The rotor core of our servo motor is a 56 mm pack of sheets, and this is the sheet. It carries two rows of eight surface magnets, each a 37° arc with an inner radius of 55.5 mm.

The rows must stand 2.5° apart to cancel cogging, yet we want a single sheet for both. The magnets are glued, and the core has to place them round the rim.

The core presses on a knurled shaft seat of 40.06 mm with a keyway 4 mm wide and 2 mm deep, which fixes its angle. Peak torque is 55 N m at the magnets. The finished core may have no more than 45 kg cm² of inertia; a solid one has 63. Speed is 3,000 rpm. We need 1.34 million sheets a year.

One stamping must give two magnet positions. The poles therefore stand 1.25° off the line of the tab. Half the pack is turned over about that tab, and the rows end up 2.5° apart.

The sheet is 0.5 mm M400-50A, stamped in a compound die so that bore and rim are cut together and stay concentric. Eight ribs on the rim, 0.8 mm high and 7.6° wide, leave 37.4° for each 37° magnet.

Eight 24 mm windows on a 76 mm circle bring the core from 63 to about 40 kg cm². They lie under the pole centres, where the rim carries no flux round to the next pole.

The 40 mm bore presses on the knurl. The tab, 3.9 mm wide and 1.6 mm high, sets the angle. If the press fit gave nothing, 112 tabs would carry 55 N m at about 41 MPa on their flanks. Reliefs beside the tab clear the keyway's edges.

The part in CadQuery (millimetres):

```python
"""Rotor lamination. Ribs on the rim locate the magnets, and a tab in the bore clocks the sheet on the shaft."""

from math import cos, radians, sin, sqrt
import cadquery as cq

SHEET_T = 0.5
ROTOR_D = 111
ROTOR_BORE = 40
POLES = 8
STAGGER = 2.5
WINDOW_D = 24
WINDOW_PCD = 76
POLE_RIB_H, POLE_RIB_ARC = 0.8, 7.6  # ribs that locate the magnets
TAB_W = 3.9
TAB_H = 1.6
TAB_RELIEF_R = 0.7


def polar(r, angle):
    return r * cos(radians(angle)), r * sin(radians(angle))


def circle_of(pcd, count, angle):
    return [polar(pcd / 2, angle + k * 360 / count) for k in range(count)]


def sector(r_in, r_out, start, end):
    middle = (start + end) / 2
    return (
        cq.Workplane("XY")
        .moveTo(*polar(r_in, start))
        .lineTo(*polar(r_out, start))
        .threePointArc(polar(r_out, middle), polar(r_out, end))
        .lineTo(*polar(r_in, end))
        .threePointArc(polar(r_in, middle), polar(r_in, start))
        .close()
        .extrude(SHEET_T)
    )


POLE_ANGLE = -STAGGER / 2  # the poles stand so far off the tab's line: the rear half of the core is turned over, which staggers them
WINDOWS = circle_of(WINDOW_PCD, POLES, POLE_ANGLE)  # one under the middle of each pole, where no flux passes


def keyed_bore(r):
    """The hole of a rotor sheet: a relief on each side of the tab clears the keyway's edges."""
    x_in = TAB_W / 2
    x_mid = x_in + TAB_RELIEF_R
    x_out = x_in + 2 * TAB_RELIEF_R
    y_rim = sqrt(r**2 - x_out**2)
    y_relief = r + 0.8 / 2
    return (
        cq.Workplane("XY")
        .moveTo(x_in, r - TAB_H)
        .lineTo(x_in, y_relief)
        .threePointArc((x_mid, y_relief + TAB_RELIEF_R), (x_out, y_relief))
        .lineTo(x_out, y_rim)
        .threePointArc((0, -r), (-x_out, y_rim))
        .lineTo(-x_out, y_relief)
        .threePointArc((-x_mid, y_relief + TAB_RELIEF_R), (-x_in, y_relief))
        .lineTo(-x_in, r - TAB_H)
        .close()
        .extrude(SHEET_T)
        .edges("|Z")
        .filter(lambda e: e.Center().y < r)
        .fillet(0.3)
    )


rim, bore, between = ROTOR_D / 2, ROTOR_BORE / 2, POLE_ANGLE + 180 / POLES

# the disc's seam is turned to lie under a rib
sheet = cq.Workplane("XY").circle(rim).extrude(SHEET_T).rotate((0, 0, 0), (0, 0, 1), between)
rib = sector(rim - 1, rim + POLE_RIB_H, -POLE_RIB_ARC / 2, POLE_RIB_ARC / 2)
for k in range(POLES):
    sheet = sheet.union(rib.rotate((0, 0, 0), (0, 0, 1), between + k * 360 / POLES))

sheet = sheet.edges("|Z").fillet(0.25)
sheet = sheet.cut(keyed_bore(bore))
sheet = sheet.pushPoints(WINDOWS).circle(WINDOW_D / 2).cutThruAll()

result = sheet
```
